Infrared sensors in a robot vacuum's nose look out through the upper half of its bumper, which slides 3 mm rearwards in a bump of 0.22 J (4.3 kg at 0.32 m/s). From the floor under the robot's centre (x rearwards, z up), the sensors' faces lie at x −168 and −161. The part is joined to a bumper skin whose top slopes from z 43 at x −178 to z 59.5 at x −100. It slides on four posts with shoulders at z 76.6, at (−160, ±27) and (−137, ±109); tongues on the rear two, 7.9 × 3 mm and centred on them, set both ends of travel. Ribs and screw posts reach down past z 79 within y ±80, from x −147 rearwards, and a camera's board begins at x −132 in the middle. Three switches above a plate at z 50.5 wait for a pressing face at x −125.6 (y ±103) and x −138 (y 0). Two 4.5 mm return springs start at x −120.1, y ±115, z 54.3. Infrared receivers with 3.9 mm feet stand on the part at (−109, ±139.7), each under an 11 mm cap that is glued to the part. Room ends at z 82 at the nose and z 79.3 at the rear corners, at x −178 and at x −100. Yearly need: 100,000.

Polycarbonate in a black that passes infrared lets the sensors see, hides them and survives knocks. One moulding does the window's work and the bumper's.

The front is a curved wall 2.1 mm thick, more than 4 mm ahead of the foremost sensors, so 3 mm of travel never reaches them. Its lower edge follows the bumper skin's slope, where the two are welded. A 2.2 mm ledge at z 79 runs round the top and slides on the posts.

Two slots in the ledge, 11 mm long, take the 7.9 mm tongues; the difference is the travel and 0.1 mm of play, and the slot ends are the stops. Three fingers, 2 mm thick, hang from the ledge down to z 50.9 and press the switches. Two ribs push the springs and also roof them, so that they can't jump out. The roots of these ribs and of the outer fingers are rounded with 0.8 mm because every bump bends them. Holes of 4 mm take the receivers' feet. Everything draws downwards or upwards, without slides.

The model, in CadQuery:

```python
"""Sensor window."""

from math import cos, radians, sin, tan
import cadquery as cq

LEFT, RIGHT = SIDES = (-1, 1)
DRAFT = 0.6
COVE, ROOT = 1.2, 0.8  # inside radii, between walls and at the roots of ribs and bosses
FRONT = -178
REAR = 170
REAR_ARCS = [(190, 20), (156.5, 50), (190, 20)]  # radius and angle, from the tail to the side
NOSE_ARCS = [(260, 34), (68, 56)]  # on from the side to the front of the tall body
SEAM = 45
SHELL_FRONT = -97
TURRET_AT = (-109, 139.7)
TURRET_D = 11
BUMP = 3  # travel
BUMPER_REAR = SHELL_FRONT - BUMP - 0.4
NOSE_Z = (43, 59.5)  # the head's deck at its front and rear
LEDGE = 79
FINGER_X, MID_FINGER_X, FINGER_Y = -125.6, -138, (96, 118)  # rear faces
LEDGE_POST = (-137, 109)
PLATE_Z = (48.3, 50.5)
UPPER_SPRING = (FINGER_X + 5.5, 115, 54.3)
SPRING_D = 4.5
PUSHER = 2


def polar(centre, radius, angle):
    return centre[0] + radius * cos(radians(angle)), centre[1] + radius * sin(radians(angle))


def both(point):
    """The point and its mirror image across the middle."""
    return [(point[0], side * point[1]) for side in SIDES]


def plan(z, inset=0):
    """The tall body with its narrow nose, from above."""
    point, normal = (REAR, 0), 0
    half = REAR_ARCS + NOSE_ARCS
    outline = cq.Workplane("XY", origin=(0, 0, z)).moveTo(REAR - inset, 0)
    for i, (radius, turn) in enumerate(half + half[::-1]):
        if i == len(half):  # straight across the front
            point = (point[0], -point[1])
            outline = outline.lineTo(point[0] + inset, point[1])
        centre = polar(point, -radius, normal)
        outline = outline.threePointArc(
            polar(centre, radius - inset, normal + turn / 2),
            polar(centre, radius - inset, normal + turn),
        )
        normal += turn
        point = polar(centre, radius, normal)
    return outline.close().val()


def body(z0, z1, inset, r, draft=1.5):
    """The plan drawn up from z0 with draft, its top edge rounded."""
    top_inset = inset + (z1 - z0) * tan(radians(draft))
    solid = cq.Solid.makeLoft([plan(z0, inset), plan(z1, top_inset)], True)
    return cq.Workplane(obj=solid).faces(">Z").edges().fillet(r)


(x, y), (start, spring_y, axis) = LEDGE_POST, UPPER_SPRING
foot, roof = PLATE_Z[1] + 0.4, axis + SPRING_D / 2 + 0.4
slope = (LEDGE - 2 - foot) * tan(radians(DRAFT))


def finger(rear, y, width):
    """A finger of true size at its foot that widens toward the ledge."""
    return (
        cq.Workplane("XY", origin=(rear - 1, y, foot))
        .rect(2, width)
        .workplane(offset=LEDGE - 2 - foot)
        .rect(2 + 2 * slope, width + 2 * slope)
        .loft(ruled=True)
    )


window = body(SEAM - 5, LEDGE, 0, 2.5)
turret_r = TURRET_D / 2 + 0.2
for at in both(TURRET_AT):
    boss = cq.Solid.makeCone(
        turret_r,
        turret_r + (LEDGE - SEAM) * tan(radians(DRAFT)),
        LEDGE - SEAM,
        pnt=cq.Vector(*at, LEDGE),
        dir=cq.Vector(0, 0, -1),
    )
    window = window.union(cq.Workplane(obj=boss))
window = window.cut(body(SEAM - 5, LEDGE - 2.2, 2.1, COVE))

# The head's sloping deck below and the bumper's rear edge behind
deck = (
    cq.Workplane("XZ")
    .polyline([(FRONT, 0), (FRONT, NOSE_Z[0]), (BUMPER_REAR, NOSE_Z[1]), (BUMPER_REAR, 0)])
    .close()
    .extrude(200, both=True)
)
edge_x, z0, z1 = BUMPER_REAR - 0.4, SEAM - 6, LEDGE + 1
behind = (
    cq.Workplane("XZ")
    .polyline([(edge_x, z0), (edge_x - (z1 - z0) * tan(radians(DRAFT)), z1), (200, z1), (200, z0)])
    .close()
    .extrude(200, both=True)
)
window = window.cut(deck).cut(behind)

# In the ledge: an opening round the camera and screw posts, slots for the tongues and holes for the receivers. Under it: fingers for the switches and ribs for the springs
opening = (
    cq.Workplane("XY", origin=(-152, 0, LEDGE - 3))
    .box(62, 186, 4, centered=(False, True, False))
    .edges("|Z and <X")
    .fillet(6)
)
tongue = cq.Workplane("XY", origin=(-152, 0, LEDGE - 3)).box(
    MID_FINGER_X + 1 + 152, 18, 4, centered=(False, True, False)
)
slots = (
    cq.Workplane("XY", origin=(0, 0, LEDGE - 3))
    .pushPoints(both((x - BUMP / 2, y)))
    .rect(8 + BUMP, 3.5)
    .extrude(4)
    .edges("|Z")
    .fillet(1)
)
holes = cq.Workplane("XY", origin=(0, 0, LEDGE - 3)).pushPoints(both(TURRET_AT)).circle(2).extrude(4)
window = window.cut(opening.cut(tongue)).cut(slots).cut(holes)

half_width = PUSHER / 2 + 0.15
wedge = (
    cq.Workplane("YZ", origin=(FINGER_X - 5, 0, 0))
    .polyline([
        (spring_y - half_width, LEDGE - 2),
        (spring_y + half_width, LEDGE - 2),
        (spring_y + half_width - slope, foot),
        (spring_y - half_width + slope, foot),
    ])
    .close()
    .extrude(30)
)
pusher = (
    cq.Workplane("XZ", origin=(0, spring_y, 0))
    .polyline([
        (FINGER_X - 1, foot),
        (start - 0.8, foot),
        (start, foot + 1.2),
        (start + 0.04, roof),
        (start + 11, roof),
        (start + 11.3, LEDGE - 2),
        (FINGER_X - 1, LEDGE - 2),
    ])
    .close()
    .extrude(PUSHER, both=True)
    .intersect(wedge)
)  # it also roofs the spring
side_finger = finger(FINGER_X, sum(FINGER_Y) / 2, FINGER_Y[1] - FINGER_Y[0]).union(pusher)
window = (
    window.union(side_finger)
    .union(side_finger.mirror("XZ"))
    .union(finger(MID_FINGER_X, 0, 16))
)


def is_root(edge):
    """The inside corners round a side finger and its pusher."""
    cx, cy, cz = edge.Center().toTuple()
    cy = abs(cy)
    if not FINGER_Y[0] - 1 < cy < FINGER_Y[1] + 1:
        return False
    under_ledge = abs(cz - (LEDGE - 2.2)) < 0.01 and FINGER_X - 3.5 < cx < start + 12
    beside_pusher = abs(cx - FINGER_X) < 0.3 and abs(cy - spring_y) < PUSHER and 60 < cz < 68
    over_spring = abs(cx - start) < 0.1 and abs(cz - roof) < 0.01
    return under_ledge or beside_pusher or over_spring


window = window.edges().filter(is_root).fillet(ROOT)

result = window
```
